Walls are needed round a servo motor's encoder, open at the rear for a lid and tight to IP65. Datum: the rear plate's encoder face, z = 0, z rearward, leads at +y.

The plate's outline is a cross of two rectangles, about 78 × 51. It has M3 threads at (−22, 35) and quarter turns; M4 heads stand 0.2 proud at (22, 35) and quarter turns. A 1.5 mm sponge gasket lies between, to be squeezed by a third. The encoder board is 54 across at z 7.1 to 8.3, with screw heads up to z 9.9. The lid is sealed by a 1.3 mm rubber cord, and the cap must stay fixed when the lid is off.

A 5 mm cable leaves at +y, leaning 25° forward. It has a 7 mm rubber gland under a 26 × 9 clamp with two screws 18.8 apart, and a 6.6 mm crimped ring inside against pulls. The mould may have one side core. 100,000 a year.

I mould the cap in flame-retardant PBT with 30% glass. It is 13.3 high, with walls of about 3.5, which leave room for the lid's seal groove.

Two opposite corners drop to ledges 4 mm high, where two M3 screws hold the cap to the plate on their own. The other two plate threads are reached through full-height bosses, so screws there clamp lid and cap together. Two more bosses take tapping screws for the lid.

Feet 1 mm high stop the gasket at two thirds of its thickness. Notches in the underside clear the M4 heads. The lid's groove is 1 mm deep, so the 1.3 cord is squeezed by 23%.

The cable's outlet is a block on the +y side. The single side core pulls straight out and leaves two pockets in the block that keep its wall even. The leaning holes cannot be drawn that way, so they are bored afterwards: 7 mm for the gland, then 5.4 for the cable. The crimped ring cannot pass the smaller one.

CAD program (CadQuery, mm):

```python
"""Encoder cap."""

from math import cos, hypot, radians, sin
import cadquery as cq

FLANGE = 80
M3_HOLE = 3.4
MOULD_DRAFT = 0.6
FLAT_W, LOBE_R, CHANNEL_R = 53, 3, 6.5
LOBE_SCREW = (22, 35)
NOTCH = (16, 31)
NOTCH_R = 4
CAP_H = 13.3
CAP_INSET = 0.8
CAP_NOTCH_H = 2.2
LEDGE, LEDGE_H, LEDGE_R, LID_SCREW = (17.7, 30.5), 4, 1.5, (13.5, 35)
FOOT = (19, 31.5)
FOOT_H = 1
LID_SEAM = 0.3
CAP_FLAT_DEPTH = 0.25
CAP_FLATS = ((0, -1, 6, 1.8), (16, 1, 5, 3))  # shallow flats under the lid's edge: x, side, width, height
CAP_WALL, CAP_BORE, CAP_BOSS_R = 3.5, 60, 5
LID_GROOVE = (0.9, 2.55, 1)  # from and to, measured from the inside wall, and depth
OUTLET, OUTLET_LEAN, OUTLET_SEAT, OUTLET_SCREW = (26, 9), 25, (43.4, 4.6), 9.4
GLAND_D = 7
GLAND_DEPTH = 5.8
LEAD_WAY, CLAMP_PILOT = (5.4, 11), (1.6, 6)  # diameter, depth


def turned(point, angle):
    c, s = cos(radians(angle)), sin(radians(angle))
    return point[0] * c - point[1] * s, point[0] * s + point[1] * c


QUARTERS = (0, 90, 180, 270)
CAP_SCREWS = [turned((-LOBE_SCREW[0], LOBE_SCREW[1]), a) for a in QUARTERS]
LEDGE_SCREWS, LONG_SCREWS = CAP_SCREWS[::2], CAP_SCREWS[1::2]
SHORT_SCREWS = [turned((-LID_SCREW[0], LID_SCREW[1]), a) for a in QUARTERS[::2]]
OUTLET_SCREWS = [(-OUTLET_SCREW, 0), (OUTLET_SCREW, 0)]
OUTLET_PLANE = cq.Plane(
    origin=(0, *OUTLET_SEAT),
    xDir=(1, 0, 0),
    normal=(0, cos(radians(OUTLET_LEAN)), -sin(radians(OUTLET_LEAN))),
)


def drafted(sketch, z0, z1, angle=0):
    """The sketch at height z0, extruded to z1 and narrowing by the draft angle."""
    way = cq.Vector(0, 0, z1 - z0)
    prisms = [cq.Solid.extrudeLinear(face, way, taper=angle) for face in sketch.Faces()]
    return cq.Compound.makeCompound(prisms).moved(cq.Location(cq.Vector(0, 0, z0)))


def circles(places, d):
    return cq.Compound.makeCompound([
        cq.Face.makeFromWires(cq.Wire.makeCircle(d / 2, cq.Vector(x, y, 0), cq.Vector(0, 0, 1)))
        for x, y in places
    ])


def rounded(width, height, radius, at=(0, 0)):
    corners = [
        cq.Vector(at[0] + i * width / 2, at[1] + j * height / 2, 0)
        for i, j in ((-1, -1), (1, -1), (1, 1), (-1, 1))
    ]
    face = cq.Face.makeFromWires(cq.Wire.makePolygon(corners, close=True))
    return face.fillet2D(radius, face.Vertices())


def sharp_corners(face):
    """The vertices at which an outline is not tangent."""
    edges = face.Edges()

    def ways(vertex):
        return [
            edge.tangentAt(t)
            for edge in edges
            for t in (0, 1)
            if (edge.positionAt(t) - vertex.Center()).Length < 1e-4
        ]

    corners = []
    for vertex in face.Vertices():
        first, second = ways(vertex)[:2]
        if abs(first.dot(second)) < 0.99:
            corners.append(vertex)
    return corners


def body_outline(inset=0.0):
    a, b = FLANGE / 2 - inset, FLAT_W / 2 - inset
    points = [cq.Vector(*turned(p, q), 0) for q in QUARTERS for p in ((a, -b), (a, b), (b, b))]
    face = cq.Face.makeFromWires(cq.Wire.makePolygon(points, close=True))
    inner = sorted(face.Vertices(), key=lambda v: v.Center().Length)[:4]
    face = face.fillet2D(CHANNEL_R + inset, inner)
    return face.fillet2D(max(LOBE_R - inset, 1), sharp_corners(face))


def lobe_corners(corner, radius, side, angles=QUARTERS):
    """All that lies beyond a corner point, at the right (1) or left (-1) lobe of each flat."""
    reach = 18
    centre = (side * (corner[0] + reach / 2), corner[1] + reach / 2)
    return cq.Compound.makeCompound([rounded(reach, reach, radius, turned(centre, a)) for a in angles])


def cap_plan(inset):
    """The cap's outline above its two screw ledges."""
    return body_outline(CAP_INSET + inset).cut(
        lobe_corners((LEDGE[0] - inset, LEDGE[1] - inset), NOTCH_R + inset, -1, QUARTERS[::2])
    )


def cap_room(grow=0.0):
    boss_r = CAP_BOSS_R - grow
    room = (
        cap_plan(CAP_WALL - grow)
        .cut(lobe_corners([v - boss_r for v in LOBE_SCREW], boss_r, -1, QUARTERS[1::2]))
        .cut(lobe_corners([v - boss_r for v in LID_SCREW], boss_r, -1, QUARTERS[::2]))
        .Faces()[0]
    )
    return room.fillet2D(0.6 + grow / 2, sharp_corners(room))


def outlet_cores():
    """Two pockets under the clamp that keep the outlet's wall even."""
    plane = cq.Plane(
        origin=(0, FLANGE / 2 - CAP_INSET - 1, OUTLET_SEAT[1] + 0.5), xDir=(1, 0, 0), normal=(0, 1, 0)
    )
    pockets = cq.Compound.makeCompound([
        rounded(2.4, OUTLET[1] - 4.4, 0.8, (side * (GLAND_D / 2 + 2.4), 0)) for side in (-1, 1)
    ])
    return drafted(pockets, OUTLET[1], 0, 1).moved(cq.Location(plane))


def cap_body():
    """The encoder cap as moulded, before its outlet is bored."""
    cap = cq.Workplane(obj=drafted(body_outline(CAP_INSET), FOOT_H, CAP_H, MOULD_DRAFT))
    cap = cap.cut(drafted(lobe_corners(LEDGE, NOTCH_R, -1, QUARTERS[::2]), CAP_H, LEDGE_H, MOULD_DRAFT))
    cap = (
        cap.edges()
        .filter(lambda e: abs(e.BoundingBox().zlen - (CAP_H - LEDGE_H)) < 0.1)
        .filter(lambda e: hypot(e.Center().x, e.Center().y) > FLANGE / 2 - 0.5)
        .fillet(LEDGE_R)
    )

    # feet that limit the gasket's squeeze
    feet = body_outline(CAP_INSET).intersect(lobe_corners(FOOT, 2, -1))
    cap = cap.union(drafted(feet, FOOT_H, 0))
    cap = cap.cut(drafted(lobe_corners(NOTCH, NOTCH_R, 1), FOOT_H, CAP_NOTCH_H, 3))

    outlet = drafted(rounded(OUTLET[0] + 0.2, OUTLET[1] + 0.2, 0.6), -7.2, 0, 0.8)
    cap = cap.union(outlet.moved(cq.Location(OUTLET_PLANE)))

    cap = cap.cut(drafted(cap_room(), CAP_H, LEDGE_H, MOULD_DRAFT))
    cap = cap.cut(drafted(circles([(0, 0)], CAP_BORE), LEDGE_H, 0, 2))
    groove = cap_room(LID_GROOVE[1]).cut(cap_room(LID_GROOVE[0]))
    cap = cap.cut(drafted(groove, CAP_H, CAP_H - LID_GROOVE[2]))

    # open seam under the lid, between the seats of its screws
    seam = (
        cq.Face.makePlane(FLANGE, FLANGE)
        .cut(cap_room(LID_GROOVE[1] - 0.5))
        .cut(circles(LONG_SCREWS + SHORT_SCREWS, 2 * CAP_BOSS_R + 1))
    )
    cap = cap.cut(drafted(seam, CAP_H, CAP_H - LID_SEAM))

    for x, side, width, height in CAP_FLATS:
        flat = rounded(width, 2, 0.2, (x, side * (FLANGE / 2 - CAP_INSET - CAP_FLAT_DEPTH + 1)))
        cap = cap.cut(drafted(flat, CAP_H, CAP_H - height, MOULD_DRAFT))

    cap = cap.cut(drafted(circles(LONG_SCREWS, M3_HOLE), CAP_H, 0, 0.5))
    cap = cap.cut(drafted(circles(LEDGE_SCREWS, M3_HOLE), LEDGE_H, 0, MOULD_DRAFT))
    cap = cap.cut(drafted(circles(SHORT_SCREWS, 2.4), CAP_H, CAP_H - 9, 0.5))
    return cap.cut(outlet_cores())


cap = cap_body()
for places, (d, depth) in (([(0, 0)], (GLAND_D, GLAND_DEPTH)), ([(0, 0)], LEAD_WAY), (OUTLET_SCREWS, CLAMP_PILOT)):
    cap = cap.cut(cq.Workplane(OUTLET_PLANE).pushPoints(places).circle(d / 2).extrude(-depth))

result = cap
```
